This housing behind a cabinet's 1.2 mm back wall holds a 60 x 60 x 25 mm fan, an air-treating UV tube and mains wiring, and carries about 40 N. From the cabinet's centreline, the wall's front face and the bench, it hangs on M4 studs at x = ±190, z = 136, and M4 screws draw it up at z = 136 (x = ±94, ±281) and z = 47 (x = ±94); the wall has air slots around x = ±338, z = 41 to 69, where splashes may enter, and a wire opening from z = 60 to 123. A hollow back 32 mm deep stands on it at z = 127 and shares its air, the tube's cap (410 x 36 mm seat, screws 388 mm apart) must lift off by hand from behind, the mains inlet needs a 27.5 x 32 mm cut-out, the housing itself may not reach beyond y = 60, and 600 are made a year.

Laser-cut 1.5 mm 5052 folds well and keeps the load on the wall low. Five bends make a box that is open toward the wall, with welded ends and a powder coat. It reaches y = 51.

The upper rear corner slopes at 30 degrees from upright. That face is 38 mm wide, so only the last 0.7 mm of the cap's seat runs on to a bend. The slope turns the cap up and back toward the hand, and brings the depth down to the 32 mm of the hollow back. A 314 x 22 mm window in it lets the tube in.

The front sill rises to z = 53.5 in the middle but stops at z = 38 near the air slots, which start at 41. Under each group of slots a 4 mm hole drains splashes. Two 100 x 16 mm openings in the top pass air to the hollow back, and a 61 mm square hatch admits the fan.

The model, in CadQuery:

```python
"""Duct. The recirculator's box. It hangs on two studs, and the socket plate's screws draw its flanges to the rear wall."""

import math
import cadquery as cq

HALF = 737 / 2
SS = 1.2
AL = 1.5
CLEAR_M4 = 4.5
CLINCH_M3 = 4.2
CLINCH_M4 = 5.4
GROMMET, SMALL_GROMMET = 16, 8
VENT_X = 338
HAT_X = 120
BACK_DEPTH = 32
FRAME_X = 328
PLATE_Z = 91.5
PLATE_SCREWS = [(x, y) for x in (-281, -94, 94, 281) for y in (-44.5, 44.5)]
DUCT_Z, DUCT_TOP, DUCT_DEPTH, SHOULDER_LEAN = 12, 127, 51, 30
SHOULDER_Z = DUCT_TOP - (DUCT_DEPTH - BACK_DEPTH) / math.tan(math.radians(SHOULDER_LEAN))
DUCT_SECTION = [(SS, DUCT_TOP), (BACK_DEPTH, DUCT_TOP), (DUCT_DEPTH, SHOULDER_Z), (DUCT_DEPTH, DUCT_Z), (SS, DUCT_Z)]
CAP_X = 147
CAP_L = 366
CAP_FOOT = 22
CAP_SCREWS = [(s * (CAP_L + CAP_FOOT) / 2, 0) for s in (-1, 1)]
LAMP_AT, LAMP_WINDOW, CAP_PLUG_AT = (21, 0), (314, 22), (-161, 0)  # along the cap
SILL_Z, DRAIN_Y, DRAIN_D = 38, 10, 4
HANGERS = [(x, DUCT_TOP + 9) for x in (-190, 190)]  # flush studs in the rear wall that carry the duct
LOOM_X = -60
LOOM_Y = 16
LEAD_Z = 23
BAY_X = 245
TRAY_Z = 53.5
SCREEN_Y = 25
FAN_AT = (-290, 58)
FAN_S = 60
HATCH_SCREWS = [(-38, 0), (38, 0)]
AIRWAY_X, AIRWAY = 305, (100, 16)  # from the duct into the hollow back
DUCT_BALLAST = (80, 30, 22, 2, 4)
EAR = 8
POLES, POLE_PITCH = 4, 12
CAP_WAYS = 5
WAY_PITCH = 6.35
PLUG_W = 9
INLET_SCREWS = [(-20, 0), (20, 0)]
SHOULDER = cq.Plane(
    origin=(CAP_X, (BACK_DEPTH + DUCT_DEPTH) / 2, (DUCT_TOP + SHOULDER_Z) / 2),
    xDir=(1, 0, 0),
    normal=(0, math.cos(math.radians(SHOULDER_LEAN)), math.sin(math.radians(SHOULDER_LEAN))),
)  # on the duct
DUCT_GEAR, DUCT_STRIP = (-185, 73), (-87, 73)
DUCT_EARTHS, INLET = [(x - CAP_X, 0) for x in (-80, -115)], (-20, 73)


def shifted(points, place):
    return [(place[0] + x, place[1] + y) for x, y in points]


def ears(place, gear):
    return shifted([(s * (gear[0] / 2 + EAR), 0) for s in (-1, 1)], place)


def on_duct(x, y):
    """Whether the socket plate's screw there has its nut in the duct."""
    return y > 0 or abs(x) < BAY_X


def plug_length(ways):
    return ways * WAY_PITCH + 2


def plug_cut(ways):
    return plug_length(ways) + 0.4, PLUG_W + 0.4


def strip_ears(place):
    return shifted([(s * (POLES * POLE_PITCH / 2 + EAR), 0) for s in (-1, 1)], place)


DUCT_STUDS = ears(DUCT_GEAR, DUCT_BALLAST) + strip_ears(DUCT_STRIP)


def bent(points, t):
    """Section of bent sheet: one face follows the points, and the metal lies to their right."""
    near = [cq.Vector(*p) for p in points]
    sides = [(b - a).cross(cq.Vector(0, 0, 1)).normalized() for a, b in zip(near, near[1:])]
    far = [p + (a + b) * (t / (1 + a.dot(b))) for p, a, b in zip(near, sides[:1] + sides, sides + sides[-1:])]
    section = cq.Sketch().polygon([p.toTuple() for p in far + near[::-1] + far[:1]])
    for k in range(1, len(points) - 1):
        outside, inside = (near[k], far[k]) if sides[k - 1].cross(sides[k]).z < 0 else (far[k], near[k])
        for corner, radius in ((outside, 2 * t), (inside, t)):
            section = section.vertices(cq.NearestToPointSelector(corner.toTuple())).fillet(radius).reset()
    return section


section = bent([(SS + AL, DUCT_TOP + 17), (SS + AL, DUCT_TOP), *DUCT_SECTION[1:], (SS, TRAY_Z)], AL)
duct = cq.Workplane("YZ").placeSketch(section).extrude(HALF - AL, both=True)

# room for the outer back
duct = duct.cut(
    cq.Workplane(origin=(0, 0, DUCT_TOP))
    .pushPoints([(-HALF, 0), (HALF, 0)])
    .box(2 * (HALF - FRAME_X + 10), 2 * (SS + 3 * AL), 40)
)
# the sill is low at the vents
duct = duct.cut(
    cq.Workplane(origin=(0, 0, SILL_Z))
    .pushPoints([(-HALF, 0), (HALF, 0)])
    .box(2 * (HALF - BAY_X - 2 * AL), 4 * AL, TRAY_Z, centered=(True, True, False))
)

# front flanges, against the wall
duct = duct.cut(
    cq.Workplane("XZ")
    .pushPoints([(x, PLATE_Z + y) for x, y in PLATE_SCREWS if on_duct(x, y)])
    .circle(CLINCH_M4 / 2)
    .pushPoints(HANGERS)
    .circle(CLEAR_M4 / 2)
    .pushPoints([(HAT_X, LEAD_Z)])
    .circle(SMALL_GROMMET / 2)
    .extrude(4 * AL, both=True)
)

# top
duct = duct.cut(
    cq.Workplane(origin=(0, 0, DUCT_TOP))
    .pushPoints([(HAT_X, LOOM_Y)])
    .circle(SMALL_GROMMET / 2)
    .pushPoints([(LOOM_X, LOOM_Y)])
    .circle(GROMMET / 2)
    .pushPoints([(s * AIRWAY_X, SCREEN_Y - AIRWAY[1] / 2) for s in (-1, 1)])
    .rect(*AIRWAY)
    .extrude(2 * AL, both=True)
)

# in the dark, under the vents
duct = duct.cut(
    cq.Workplane(origin=(0, 0, DUCT_Z))
    .pushPoints([(-VENT_X, DRAIN_Y), (VENT_X, DRAIN_Y)])
    .circle(DRAIN_D / 2)
    .extrude(2 * AL, both=True)
)

# shoulder
duct = duct.cut(
    cq.Workplane(SHOULDER)
    .pushPoints([LAMP_AT])
    .rect(*LAMP_WINDOW)
    .pushPoints([CAP_PLUG_AT])
    .rect(*plug_cut(CAP_WAYS))
    .pushPoints(CAP_SCREWS)
    .circle(CLINCH_M4 / 2)
    .pushPoints(DUCT_EARTHS)
    .circle(2)
    .extrude(2 * AL, both=True)
)

# rear face, away from the wall
duct = duct.cut(
    cq.Workplane("XZ", origin=(0, DUCT_DEPTH, 0))
    .pushPoints(DUCT_STUDS)
    .circle(2)
    .pushPoints([INLET])
    .rect(27.5, 32)  # IEC 60320 C14
    .pushPoints(shifted(INLET_SCREWS, INLET))
    .circle(CLINCH_M3 / 2)
    .pushPoints([FAN_AT])
    .rect(FAN_S + 1, FAN_S + 1)
    .pushPoints(shifted(HATCH_SCREWS, FAN_AT))
    .circle(CLINCH_M4 / 2)
    .extrude(2 * AL, both=True)
)

result = duct
```
